- Drives a stirring paddle that keeps abrasive swarf afloat in a coolant tank.
- Datum: top face of the tank's lid, on the motor's axis; depths are measured downward.
- Motor: stands on the lid. Its plain 12 mm shaft reaches 25 mm deep.
- Lid: 3 mm thick, with a 26 mm hole.
- Paddle: stainless plate, 140 wide, 40 high and 3 thick, upright, with its middle 225 mm deep.
- Coolant surface: 40 mm deep. Tank floor: 281 mm deep.
- Torque 1.5 N m, 3 at the peak, at 230 rpm.
- The shaft must come off the motor with simple tools.
- 40 a year.

Standing in water and grit, the shaft is 304 stainless, turned from bar in one piece, so there is no joint between hub and stem.

The hub is 24 mm across and sits just below the lid. Its 12 mm bore is 22 mm deep and takes 20 mm of the motor's shaft. One M6 set screw holds it; at peak torque it resists 3/0.006 = 500 N at the shaft's surface. The screw sits 15 mm below the lid's top, well above the coolant.

Below the hub the shaft narrows over a short cone to 14 mm. In this plain length the peak torque causes only 16 x 3,000/(π x 14³) = 6 MPa.

The lower end has a slit, 3.3 mm wide and 30 mm deep. It leaves the 3 mm plate 0.3 mm of play; a 3 mm slit would leave none, and a plate rolled 0.1 mm over size wouldn't enter. The paddle slides in and is welded, which closes the slit again. The shaft is 230 mm long and ends 46 mm above the tank's floor.

The part in FreeCAD (millimetres):

```python
"""Agitator shaft. Z = 0 is the hub's top face, 5 mm below the top of the tank's lid; Z points up."""

import FreeCAD as App
import Part
from FreeCAD import Vector

SLIT_W = 3.3  # the paddle's 3 mm plate, with 0.3 play

half_section = [(0, -230), (7, -230), (7, -35), (12, -30), (12, 0), (6, 0), (6, -22), (0, -22)]
points = [Vector(r, 0, z) for r, z in half_section]
profile = Part.Face(Part.makePolygon(points + points[:1]))
shaft = profile.revolve(Vector(0, 0, 0), Vector(0, 0, 1), 360)

drill = Part.makeCylinder(6 / 2, 13, Vector(0, 0, -10), Vector(1, 0, 0))
shaft = shaft.cut(drill)

slit = Part.makeBox(24, SLIT_W, 30, Vector(-12, -SLIT_W / 2, -230))  # slit for the paddle
shaft = shaft.cut(slit)

result = shaft
Part.show(result)
```
